- Make one bar that can hold either of two small devices in a robot: a presence sensor in the chest, and a camera in the head.
- Datum: the midpoint between two plastic posts, 9.5 mm to either side, with pilots for 2.2 mm tapping screws. The screw heads are 4.2 mm across.
- Sensor: round flange 9.2 mm across, centred. Its pins leave the back within a 5.6 mm circle and must stay free.
- Camera: an 8.5 x 5 mm face, centred, the long side along the line of the posts. Its lead leaves elsewhere.
- Load: light clamping only; both devices weigh about 1 g.
- Hidden, indoors.
- Two per robot, 20,000 a year.

The load is tiny, so a flat ABS moulding 2 mm thick is enough.

A hole of 6.2 mm in the middle passes the sensor's pins. It leaves a band 1.5 mm wide under the 9.2 mm flange. The camera's 8.5 mm side also spans the hole and rests on about 1.1 mm at each end, so one shape serves both devices.

Round the hole the bar widens to 10.8 mm, which keeps 2.3 mm of material beside it. Toward the ends it narrows to lobes 7 mm across, wide enough for the 4.2 mm screw heads. The screws pass holes of 2.4 mm.

The sides have draft and the bar has no undercut, so a plain two-plate mould makes it.

The model, in FreeCAD:

```python
"""Clamp bar."""

import math
import FreeCAD as App
import Part
from FreeCAD import Vector

WALL = 2
DRAFT = 2
CLEAR_D = 2.4
BAR_SCREWS, BAR_R, BAR_EYE = [(-9.5, 0), (9.5, 0)], 3.5, (5.4, 6.2)  # clamps of presence sensor and camera; radius and hole of the middle


def belt(circles, inset=0.0, z=0.0):
    """The wire of a belt drawn round circles (x, y, radius), moved in by inset."""
    rims = [(Vector(x, y, z), r - inset) for x, y, r in circles]
    normals = []
    for (a, ra), (b, rb) in zip(rims, rims[1:] + rims[:1]):
        turn = math.atan2((b - a).y, (b - a).x) - math.acos((ra - rb) / (b - a).Length)
        normals.append(Vector(math.cos(turn), math.sin(turn), 0))
    edges = []
    for k, (centre, r) in enumerate(rims):
        before, after, (next_centre, next_r) = normals[k - 1], normals[k], rims[(k + 1) % len(rims)]
        middle = (before + after).normalize()
        edges.append(Part.Arc(centre + before * r, centre + middle * r, centre + after * r).toShape())
        edges.append(Part.LineSegment(centre + after * r, next_centre + after * next_r).toShape())
    return Part.Wire(edges)


def pad(outline, z0, z1, draft=DRAFT):
    """An outline at z0, drawn up to z1 with draft."""
    inset = (z1 - z0) * math.tan(math.radians(draft))
    return Part.makeLoft([belt(outline, 0, z0), belt(outline, inset, z1)], True, True)


clamp = pad([circle for at in BAR_SCREWS for circle in ((*at, BAR_R), (0, 0, BAR_EYE[0]))], -WALL, 0)
holes = [Part.makeCylinder(BAR_EYE[1] / 2, WALL, Vector(0, 0, -WALL))]
for x, y in BAR_SCREWS:
    holes.append(Part.makeCylinder(CLEAR_D / 2, WALL, Vector(x, y, -WALL)))

result = clamp.cut(holes)
Part.show(result)
```
